- Purpose: a conducting cup behind a flat receiving antenna, open towards the front.
- Datum: antenna axis, at the face of the plastic back that carries the cup.
- A round antenna board, 152 mm across, closes the mouth and is bonded to the foam inside.
- Inside lie six foam discs, 150 mm across and 10 mm thick each.
- A 6.35 mm threaded coaxial jack passes through on the axis. Its nut clamps the cup to the back.
- Screws of 2.9 mm: three on a 55 mm radius, at 60°, 180° and 300°; two at x = ±15 that also hold a plate on the jack.
- Bosses around the cup come within 77 mm of the axis.
- It hangs on a drone's arm, so every gram counts. The housing is sealed.
- 400 a year.

The cup has to conduct and hold its shape; it carries only foam and a board. Soft 1050 aluminium, 0.5 mm thick, does both at about 63 g.

A round cup 60 mm deep can be spun over one plain mandrel. Drawing it would need a matched die set, too much for 400 a year. Spinning asks for a rounded corner, here 3 mm inside.

The outside diameter is 152 mm, so the board sits flush on the rim and the surrounding bosses clear by about 1 mm. Inside, 151 mm leaves 0.5 mm all round the foam, except at the floor: there the rounded corner presses up to 1.3 mm into the lowest disc's square edge, and the foam gives way. The depth is exactly the 60 mm of the stack, so board, foam and rim meet together when bonded.

The jack's hole is 6.5 mm and also locates the blank on the mandrel. The five screw holes, 3.2 mm, are drilled afterwards in a jig, since spinning would pull them out of place.

CAD program (build123d, mm):

```python
"""Antenna cavity."""

import math
from build123d import *

JACK_SCREW_X = 15
CAVITY_D, CAVITY_T, CAVITY_R, CAVITY_SCREW_R = 152, 0.5, 3, 55
FOAM_T = 10
LAYERS = 3
CAVITY_H = CAVITY_T + 2 * LAYERS * FOAM_T
ON = (Align.CENTER, Align.CENTER, Align.MIN)


def polar(r, angle):
    return (r * math.cos(math.radians(angle)), r * math.sin(math.radians(angle)))


CAVITY_SCREWS = [polar(CAVITY_SCREW_R, 60 + 120 * k) for k in range(3)]
JACK_SCREWS = [(JACK_SCREW_X, 0), (-JACK_SCREW_X, 0)]

with BuildPart() as cavity:
    Cylinder(CAVITY_D / 2, CAVITY_H, align=ON)
    fillet(cavity.edges().group_by(Axis.Z)[0], CAVITY_R + CAVITY_T)
    offset(amount=-CAVITY_T, openings=cavity.faces().sort_by(Axis.Z)[-1])
    Hole(3.25)
    with Locations(*CAVITY_SCREWS, *JACK_SCREWS):
        Hole(1.6)

result = cavity.part
```
